**Job:** float on a lapped guide face and carry one side of a measuring machine's slide or carriage, without friction.

**Datum:** the guide face, and the pad's axis square to it.

- Film 0.008 mm. Count on 0.18 N/mm² over the whole face with air at 5 bar.
- Steady load up to 400 N, from a 10 mm ball on the axis. The ball turns in a hardened insert, 15.875 across and 8 long, which the pad holds.
- The ball's stud widens to its thread 28 above the guide; the pad stays below that.
- Air comes by an elbow with an M5 thread 4 long and a sealing ring. The elbow's body is 9 across and mustn't touch the guide.
- A bought orifice, in a mount 3 across and 3 long, meters the air at the middle of the face.
- The pad must not hammer, and must survive a touch on the guide when air fails.
- Needed: 1,650 a year.

Load sets the diameter. At 60 across the face bears 2,827 x 0.18 = 509 N. At 50 it would bear 353 N, less than the 400 asked.

The pad is turned from aluminium bar, hard-anodised so that a touch doesn't score it, and lapped last.

Its height of 22 is a stack. The insert's bore takes 8 from the back. The 4.2 air passage lies 8 above the face, which leaves 3.9 of metal under the insert and keeps the elbow 3.5 clear of the guide. A spot face in the rim gives the elbow's ring a flat seat.

The orifice is bonded into a 3.03 bore on the axis. From there a cross and a ring of 36 diameter spread the air. These grooves are 0.8 wide but only 0.015 deep. They hold about 2 mm³ against 23 in the film, too little stored air to set the pad hammering.

The part in OpenSCAD (millimetres):

```openscad
// Air pad 60, drawn at its place in the machine: the guide face is at x = 1550, and the pad's axis runs along x
// at y = -200, z = 1000, with its back toward +x. Inside air_pad() the guide face is z = 0 and the axis is z.

$fn = 96;
eps = 0.01;

GUIDE_X = [1370, 1550];  // head of the raised Y guide, which overhangs the table
GUIDE_Z = [960, 1040];
FILM = 0.008;
PAD_THICK = 22;
PAD_PORT_Z = 8;
PAD_PORT = 8;
PAD_FEED = 4.2;
JET = 3;
JET_SEAT = 3.03;  // the jet is bonded in, which seals it as well
SEAT_INSERT = [15.875, 8];  // the hardened cone in which a stud's ball turns: across, high
PAD_RING = 0.6;  // the groove that spreads the air: its share of the pad's diameter
PAD_GROOVE = [0.8, 0.015];  // its width and depth
PORT_FACE = [9, 0.6];  // the spot face on which the elbow's ring seals: across, deep
SIDE_PADS = 200;
GUIDE_MID = (GUIDE_Z[0] + GUIDE_Z[1]) / 2;
MEDIUM = 60;  // at 0.18 N/mm2 it carries 510 N

// The ring and the cross of grooves in the pad's face.
module grooves(ring, wide) {
    difference() {
        circle(ring + wide / 2);
        circle(ring - wide / 2);
    }
    square([2 * ring, wide], center = true);
    square([wide, 2 * ring], center = true);
}

// The air's way in along z: drilled feed with its pointed end, M5 thread and spot face.
module port(d) {
    rotate_extrude()
        polygon([
            [0, -JET / 2 - 0.3 * PAD_FEED],
            [PAD_FEED / 2, -JET / 2],
            [PAD_FEED / 2, d / 2 - PAD_PORT],
            [5 / 2, d / 2 - PAD_PORT],  // M5
            [5 / 2, d / 2 - PORT_FACE[1]],
            [PORT_FACE[0] / 2, d / 2 - PORT_FACE[1]],
            [PORT_FACE[0] / 2, d / 2 + eps],
            [0, d / 2 + eps]
        ]);
}

// Air enters at the side, passes the jet in the middle of the face, and spreads through a cross and a ring of grooves.
module air_pad(d) {
    difference() {
        rotate_extrude()
            polygon([
                [0, FILM],
                [d / 2, FILM],
                [d / 2, PAD_THICK - 6],
                [d / 2 - 6, PAD_THICK],
                [0, PAD_THICK]
            ]);
        translate([0, 0, PAD_THICK - SEAT_INSERT[1]])
            cylinder(d = ceil(SEAT_INSERT[0]), h = SEAT_INSERT[1] + eps);
        linear_extrude(FILM + PAD_GROOVE[1])
            grooves(PAD_RING * d / 2, PAD_GROOVE[0]);
        translate([0, 0, PAD_PORT_Z])
            rotate([0, 90, 0])
                port(d);
        cylinder(d = JET_SEAT, h = PAD_PORT_Z);
    }
}

translate([GUIDE_X[1], -SIDE_PADS, GUIDE_MID])
    rotate([90, 0, 90])
        air_pad(MEDIUM);
```
